A safety relay must lie on its side in a low electronics bay, because standing up it is too tall. Design the support for its mounting rail. Datum: the deck's top, at the foot of the rail's rear face.

- Rail: top-hat, 35 mm wide and 38 long, upright, with M4 screws on its middle line at 16 and 30 mm up.
- On it: relay and end stop, 0.2 kg together, reaching about 119 mm forward.
- Deck: two M4 threads, 16 mm behind the datum and 11 mm to either side.
- Another unit stands 27 mm behind the rail's rear face.
- The bay is 67 mm high, and cables cross above.
- The rover jolts at up to 5 g.
- Ten a year.

Two flat faces at a right angle make this a folded bracket: 5052 sheet, which bends without cracking, cut by laser and folded once. The sheet is 3 mm thick and the inside bend radius 4 mm.

The upright is 38 mm high, the rail's own length, and 36 mm wide, so it backs the whole 35 mm rail. The foot points backward, away from the relay, because the relay lies right down on the deck in front. It is 24 mm long and stays 3 mm clear of the unit behind.

At 5 g, 0.2 kg pulls with 10 N about 60 mm out, which is 76 mm from the foot's screws: 0.76 N m. Between and beside their holes 27 × 3 mm of sheet is left, and on that section it is 6 × 760/(27 × 9) = 19 MPa, so no rib or gusset is needed.

All four holes are 4.5 mm, which lets the rail be squared up before tightening.

CAD program (CadQuery, mm):

```python
"""Relay bracket. Lies about the foot of its upright face."""

import cadquery as cq

CLEAR = {3: 3.4, 4: 4.5, 5: 5.5, 6: 6.6, 8: 9}  # clearance holes, ISO 273
RELAY_BRACKET, RELAY_FOOT_HOLES, RELAY_RAIL_HOLES = (24, 36, 38), [(-16, -11), (-16, 11)], (16, 30)  # foot, width and height
MOUNT_T = 3
MOUNT_R = 4

foot, wide, high = RELAY_BRACKET
outer = MOUNT_R + MOUNT_T

bracket = (
    cq.Workplane("XZ")
    .moveTo(-foot, 0)
    .lineTo(-outer, 0)
    .tangentArcPoint((0, outer), relative=False)
    .lineTo(0, high)
    .lineTo(-MOUNT_T, high)
    .lineTo(-MOUNT_T, outer)
    .tangentArcPoint((-outer, MOUNT_T), relative=False)
    .lineTo(-foot, MOUNT_T)
    .close()
    .extrude(wide / 2, both=True)
)
bracket = (
    bracket.copyWorkplane(cq.Workplane("XY", origin=(0, 0, MOUNT_T)))
    .pushPoints(RELAY_FOOT_HOLES)
    .hole(CLEAR[4])
)
bracket = (
    bracket.copyWorkplane(cq.Workplane("YZ"))
    .pushPoints([(0, z) for z in RELAY_RAIL_HOLES])
    .hole(CLEAR[4])
)

result = bracket
```
